Two angular contact bearings, 40 x 68 x 15 mm, carry the tool end of a 24,000 rpm spindle. They stand 10 mm apart in one steel housing, and this part keeps their outer rings at that distance.

- Housing bore: 68 mm.
- Facing ring faces: flat from 57.2 to 66 mm diameter, then a 1 mm corner.
- A rotating spacer, 48 mm across, runs inside the part.
- The bearings' preload depends on the length difference between the two spacers, to a few thousandths of a millimetre. The rotating one is ground to suit each bearing set; this one is the reference.
- The screws of the housing's cap can press on it with up to 24 kN.
- The part is stationary; the bearings on both sides are sealed and greased. 2,000 a year.

As the reference for preload, this part needs two flat, parallel faces above all else. A plain ring is the easiest shape to grind that way, so it has no grooves or holes. It is turned from steel C45 tube and its faces are ground to 10 mm.

The outside is 67.92 mm, so it slips into the 68 mm bore with 0.04 mm a side and the bearing rings do the locating. The bore is 59 mm: the ring faces are supported over almost their whole flat, and the rotating spacer clears by 5.5 mm. Between 59 and 66 mm the contact area is 687 mm², so 24 kN gives 35 MPa, well within what the steel bears.

CAD program (build123d, mm):

```python
"""Front outer spacer."""

from build123d import *

FRONT_OD = 68
FRONT_GAP = 10
FRONT_ABUTMENT = 62
SLIP = 0.04


def ring(outside, inside, length):
    return [(outside, 0), (outside, length)], [(inside, 0), (inside, length)]


def revolved(outside, inside):
    with BuildPart() as piece:
        with BuildSketch(Plane.XZ):
            Polygon(*[(d / 2, z) for d, z in (*outside, *inside[::-1])], align=None)
        revolve(axis=Axis.Z)
    return piece.part


FRONT_OUTER_SPACER = ring(FRONT_OD - 2 * SLIP, FRONT_ABUTMENT - 3, FRONT_GAP)

result = revolved(*FRONT_OUTER_SPACER)
```
